Design the screw cap that closes a glass laboratory flask. Take the neck's rim as datum.

The neck has a plain lip 28 mm across for the first 2 mm, then a GL 32 x 4 thread, one start, right hand, from 4 to 19 mm below the rim. It widens to 34 mm about 38 mm below. Your thread: root 32.15 to 32.55 mm, crests 29.45 to 29.85.

A silicone disc, 29.8 mm across and 3 mm thick, seals on the rim and must be squeezed 0.5 mm when tight. It stays in the cap on opening, yet comes out by hand for washing.

Wet or gloved fingers tighten the cap to 2.8 N m. It must come off within four turns. It is steamed at 121 °C, loosened, and wiped with ethanol and dilute bleach. There is 30 mm of headroom above the rim. Quantity: 30,000 a year.

Polypropylene bears the steam and the wiping, and the quantity pays for an injection mould with an unscrewing core.

That core sets the gasket seat. Its head must pass the 29.45 mm crests, while the seat must clear the 28 mm lip, so I make it 29.2 mm. It grips the 29.8 mm disc. A half-round groove in the roof's corner takes the disc's square edge. The roof's underside sits 2.5 mm above the rim when tight, which gives the 0.5 mm squeeze.

The thread ends 16 mm below the rim, so 12 mm engage and the cap is free after three turns. Below it the mouth opens to 34 mm as a lead-in.

Outside there are 36 ribs, 0.5 mm high, for grip, with 1.5 degrees of draft. Twelve notches in the 40 mm band's face hold the cap while the core turns. The 2.5 mm roof thins to 2.0 at its groove, to be tested at 2.8 N m.

The part in CadQuery (millimetres):

```python
"""Cap, mouth down: z = 0 is the mouth's face, and the neck's rim lies at z = 22 with the cap tight."""

import math
import cadquery as cq

THREAD_D = 32
PITCH = 4
TURNS = 3  # from sealed to free
FLASK_H = 180  # to the rim
LIP_H = 2
RUN_OUT = 2
GASKET_T = 3
SQUEEZE = 0.5  # of the gasket, between rim and roof with the cap tight
CAP_D, CAP_H, CAP_DRAFT = 37, 27, 1.5  # over the ribs, at the top
BAND_D, BAND_H, BAND_EDGE_R = 40, 4.5, 0.3
RIBS, RIB_H, RIB_R, RIB_ROOT_R = 36, 0.5, 0.7, 0.5
PIP_D, PIP_H = 3, 0.5
ROOF = 2.5
SEAT_D = 29.2  # plain, and smaller than the GL 32 cap thread's crests (29.45 to 29.85), so that the core unscrews freely
RELIEF_R = 0.5  # half-round groove in the seat's corner, which takes the gasket's edge
MOUTH_D = 34  # tapers to the thread as its lead-in
NOTCHES, NOTCH_W, NOTCH_L, NOTCH_H = 12, 1.3, 3, 1.5  # in the mouth's face; they hold the cap as the core turns
NOTCH_R, NOTCH_DRAFT = 0.3, 3
THREAD_TOP = FLASK_H - LIP_H - RUN_OUT
ROOF_Z = CAP_H - ROOF
GASKET_Z = ROOF_Z - GASKET_T
CAP_Z = FLASK_H - SQUEEZE - GASKET_Z
CAP_THREAD_START = THREAD_TOP - CAP_Z - TURNS * PITCH
CAP_THREAD_TOP = GASKET_Z - (THREAD_D - SEAT_D) / 2  # above it the helical groove runs out into the seat, drawn as a cone


def cap_room():
    """Half section of the cap's inside: mouth, GL 32 cap thread, gasket seat and its relief"""
    return (
        cq.Workplane("XZ")
        .moveTo(0, 0)
        .lineTo(MOUTH_D / 2, 0)
        .lineTo(THREAD_D / 2, CAP_THREAD_START)
        .lineTo(THREAD_D / 2, CAP_THREAD_TOP)
        .lineTo(SEAT_D / 2, GASKET_Z)
        .lineTo(SEAT_D / 2, ROOF_Z)
        .threePointArc((SEAT_D / 2 - RELIEF_R, ROOF_Z + RELIEF_R), (SEAT_D / 2 - 2 * RELIEF_R, ROOF_Z))
        .lineTo(0, ROOF_Z)
        .close()
    )


# Ribbed skirt and roof
grips = []
for z in (BAND_H, CAP_H):
    crest = CAP_D / 2 + (CAP_H - z) * math.tan(math.radians(CAP_DRAFT))
    grip = (
        cq.Sketch()
        .circle(crest - RIB_H)
        .parray(crest - RIB_R, 0, 360, RIBS)
        .circle(RIB_R)
        .reset()
        .clean()
        .vertices()
        .fillet(RIB_ROOT_R)
        .reset()
    )
    grips.append(grip.moved(cq.Location(cq.Vector(0, 0, z))))
cap = cq.Workplane("XY").placeSketch(*grips).loft(ruled=True)

# Band
band = cq.Workplane("XY").circle(BAND_D / 2).extrude(BAND_H, taper=CAP_DRAFT)
cap = (
    cap.union(band)
    .edges()
    .filter(lambda e: abs(e.Center().z - BAND_H) < 0.1)
    .fillet(BAND_EDGE_R)
)

# Gate pip
cap = cap.union(cq.Solid.makeCone(PIP_D / 2, (PIP_D - PIP_H) / 2, PIP_H, cq.Vector(0, 0, CAP_H)))

# Notches in the mouth
notches = (
    cq.Workplane("XY")
    .polarArray((MOUTH_D + BAND_D) / 4, 0, 360, NOTCHES)
    .rect(NOTCH_W, NOTCH_L)
    .extrude(NOTCH_H, taper=NOTCH_DRAFT)
)
cap = (
    cap.cut(notches)
    .edges("%LINE")
    .filter(lambda e: NOTCH_R < e.Center().z < NOTCH_H + 0.1)
    .fillet(NOTCH_R)
)

# Inside
cap = cap.cut(cap_room().revolve(360, (0, 0, 0), (0, 1, 0)))

result = cap
```
